We need 1,200 pinions a year to drive a rotary table's 90-tooth wheel at 5:1, with 4 N m rated and 8 N m peak at 1,000 rpm in both directions, running in grease. The wheel is left-handed, with normal module 0.8, a pressure angle of 20 degrees, a 77.5 mm pitch circle and a 9 mm face, and its axis is 46.5 mm away. The pinion is carried by a steel shaft, 20 mm outside, with a 10 mm bore, 15 mm deep and chamfered 0.5 mm at its mouth; from that shaft's end face, the wheel's teeth stand from 0.5 to 9.5 mm up and the housing leaves a 20 mm pocket that ends at 10.5 mm.

Eighteen teeth give the ratio, and 46.5 mm centres give a 15.5 mm pitch circle with a right-hand helix of 21.7 degrees. The teeth are 10 mm wide, 0.5 mm past the wheel at each end, so small height errors cost no contact. They end 0.5 mm below the pocket's roof.

The shank is 10.03 mm across and 14 mm long. Its 0.03 mm of interference makes about 230 MPa of pressure and holds some 55 N m at a friction of 0.12, so no key is needed. A 0.5 mm radius eases the step to the teeth, and a 1 mm lead starts the press.

Flank pressure is high for so small a wheel, so the surface must be hard. 31CrMoV9 is bought tempered, turned, ground on the shank and finish-hobbed on that shank, so the teeth run true to it. Nitriding then hardens the flanks with little distortion.

The part in build123d (millimetres):

```python
"""Pinion. Its teeth stand on z = 0 and its shank is pressed into the input shaft."""

import math
from build123d import *

EDGE = 0.3  # off the shank's radius at the tip of its lead
ROOT = 0.5  # radius in the inside corners of hardened pieces
CENTRES = 46.5  # output axis to input axis
MODULE, PRESSURE_ANGLE, PINION_TEETH, GEAR_TEETH = 0.8, 20, 18, 90
BACKLASH = 0.03  # off the thickness of each wheel's teeth
RATIO = GEAR_TEETH / PINION_TEETH
HELIX = math.degrees(math.acos(MODULE * (PINION_TEETH + GEAR_TEETH) / (2 * CENTRES)))  # pinion right-handed, wheel left-handed
PINION_PITCH_D = 2 * CENTRES / (1 + RATIO)
PINION_W, SHANK_D, SHANK_L = 10, 10, 14
SHANK_TIGHT, SHANK_LEAD = 0.03, 1  # the press fit that carries the torque


def polar(radius, angle):
    return radius * math.cos(math.radians(angle)), radius * math.sin(math.radians(angle))


def half_section(points):
    """The face that a turned piece is revolved from; points are (radius, height), with a third size where the corner is rounded."""
    with BuildSketch(Plane.XZ) as section:
        with BuildLine():
            Polyline(*[p[:2] for p in points], close=True)
        make_face()
        for r, z, corner in (p for p in points if len(p) == 3):
            fillet(section.vertices().sort_by_distance((r, z, 0))[0], corner)
    return section.sketch


def helical_teeth(teeth, pitch_d, width, hand):
    """An involute wheel from z = 0, where one tooth is centred on +X."""
    helix, pitch = math.radians(HELIX), pitch_d / 2
    pressure = math.atan(math.tan(math.radians(PRESSURE_ANGLE)) / math.cos(helix))
    base, root, tip = pitch * math.cos(pressure), pitch - 1.25 * MODULE, pitch + MODULE

    def flank(r, side):
        roll = math.acos(min(base / r, 1))
        half = math.pi / (2 * teeth) - BACKLASH / pitch_d + math.tan(pressure) - pressure - math.tan(roll) + roll
        return polar(r, side * math.degrees(half))

    start = max(base, root)
    radii = [start + (tip - start) * (k / 5) ** 1.5 for k in range(6)]
    with BuildLine() as tooth:
        for side in (-1, 1):
            Spline(*[flank(r, side) for r in radii])
            if root < base:
                Line(flank(root, side), flank(base, side))
        ThreePointArc(flank(tip, -1), (tip, 0), flank(tip, 1))
        ThreePointArc(flank(root, 1), polar(root, 180 / teeth), Vector(flank(root, -1)).rotate(Axis.Z, 360 / teeth))
    with BuildSketch() as outline:
        make_face([edge.rotate(Axis.Z, k * 360 / teeth) for k in range(teeth) for edge in tooth.edges()])
    return Solid.extrude_linear_with_rotation(outline.face(), (0, 0, 0), (0, 0, width), hand * math.degrees(width * math.tan(helix) / pitch))


shank = (SHANK_D + SHANK_TIGHT) / 2
with BuildPart() as pinion:
    revolve(half_section([
        (0, -SHANK_L), (shank - EDGE, -SHANK_L), (shank, SHANK_LEAD - SHANK_L), (shank, 0, ROOT), (shank + 2 * ROOT, 0), (shank + 2 * ROOT, ROOT), (0, ROOT),
    ]), Axis.Z)
    add(helical_teeth(PINION_TEETH, PINION_PITCH_D, PINION_W, 1))

result = pinion.part
```
